Two of these contacts, 80,000 a year, take the current of a toy's AAA cells out of the battery box: one touches a cell's plus nub, the other carries a soldered coil spring of 4.5 mm inside diameter. Each slides into a pocket 10.25 mm wide, 10 mm deep and 0.55 mm thick, with the cell's axis 5.4 mm below the pocket's roof; the roof is 1.4 mm thick and has a slot of 3.6 × 1 mm for the connection to a lead of 1 mm outside diameter. Lips beside the plus nub stand 1.65 mm proud of the pocket's back wall, and must keep a reversed cell's flat end off, while a nub only 0.8 mm high still connects; the current is up to 1.15 A.

The coil springs supply the pressure, so the contact itself needn't be springy. Soft DC01 steel, 0.4 mm thick, is stamped from strip and nickel-plated, so that it takes solder and doesn't rust.

The plate is 9.95 mm wide and 10 mm high, a loose fit in the pocket. A pip 0.7 mm high with a 2 mm flat top is pressed out at the cell's height. It ends 0.55 mm behind the lips: a 0.8 mm nub reaches it, and a flat end stops short. On the minus contact the same pip, 3.4 mm across its foot, stands inside the spring and keeps it in place for soldering, so one tool makes both contacts.

A 3.2 mm tag passes through the roof and is folded over by 90°. This locks the contact in the box, and spring-hard steel might crack at an inside radius of 0.4 mm. A 1.5 mm hole in the tag takes the lead.

The part in FreeCAD (millimetres):

```python
"""End contact."""

import math
import FreeCAD as App
import Part
from FreeCAD import Vector

FIT = 0.15
CELL_L = 44.5
CELL_Z = 5.6
CONTACT_T = 0.4
CONTACT_H = 10
CONTACT_GAP = 1.4
PIP_D, PIP_H = 2, 0.7  # 0.55 under the lips: the shortest IEC nub, 0.8, reaches it, and a flat end doesn't
CELL_SPRING_L = 5
CONTACT_X = CELL_L + (CELL_SPRING_L + PIP_H) / 2  # two cells lie end to end in each of two channels
BAY = (2 * (CONTACT_X + CONTACT_T), 21.9, 11)
TAG_W, TAG_NECK, TAG_R, TAG_LEG, TAG_HOLE_D = 3.2, 1.25, 0.4, 4, 1.5  # the tag passes the box's roof and is folded over the end wall

CONTACT_W = (BAY[1] - CONTACT_GAP) / 2  # an end contact reaches from the middle rib to the side wall
TAG_BEND = math.pi / 2 * (TAG_R + CONTACT_T / 2)
TAG_L = TAG_NECK + TAG_BEND + TAG_LEG
TAG_HOLE, PIP_Y = (0, TAG_L - TAG_W / 2), CELL_Z - BAY[2]
END = (CONTACT_W, (0,))


def contact_outline(width):
    """A contact's blank, as corners with their radii."""
    edge = width / 2 - FIT
    half = [(edge, -CONTACT_H, 0.4), (edge, 0, 0.4), (TAG_W / 2, 0, 0.2), (TAG_W / 2, TAG_L, 0.6)]
    return half + [(-x, y, r) for x, y, r in half[::-1]]


def contact_blank(width, pips):
    corners = contact_outline(width)
    points = [Vector(x, y, 0) for x, y, r in corners]
    plate = Part.Face(Part.makePolygon(points + points[:1])).extrude(Vector(0, 0, CONTACT_T))
    for x, y, r in corners:
        middle = Vector(x, y, CONTACT_T / 2)
        plate = plate.makeFillet(r, [e for e in plate.Edges if e.CenterOfMass.distanceToPoint(middle) < 1e-4])
    plate = plate.cut(Part.makeCylinder(TAG_HOLE_D / 2, 3 * CONTACT_T, Vector(*TAG_HOLE, -CONTACT_T)))
    for x in pips:
        pip = Part.makeCone(PIP_D / 2 + PIP_H, PIP_D / 2, PIP_H, Vector(x, PIP_Y, 0))
        plate = plate.fuse(pip.translated(Vector(0, 0, CONTACT_T))).cut(pip)
    return plate


def folded_contact(width, pips):
    fold = Vector(0, TAG_NECK, -TAG_R), Vector(-1, 0, 0)
    blank = contact_blank(width, pips)
    tag = Part.makeBox(width, TAG_L, 2 * CONTACT_T, Vector(-width / 2, TAG_NECK, -CONTACT_T / 2))

    leg = blank.common(tag.translated(Vector(0, TAG_BEND, 0)))
    leg.translate(Vector(0, -TAG_BEND, 0))
    leg.rotate(*fold, 90)

    contact = blank.cut(tag)
    bend = max(contact.Faces, key=lambda f: f.CenterOfMass.y).revolve(*fold, 90)
    return contact.multiFuse([bend, leg]).removeSplitter()


result = folded_contact(*END)
Part.show(result)
```
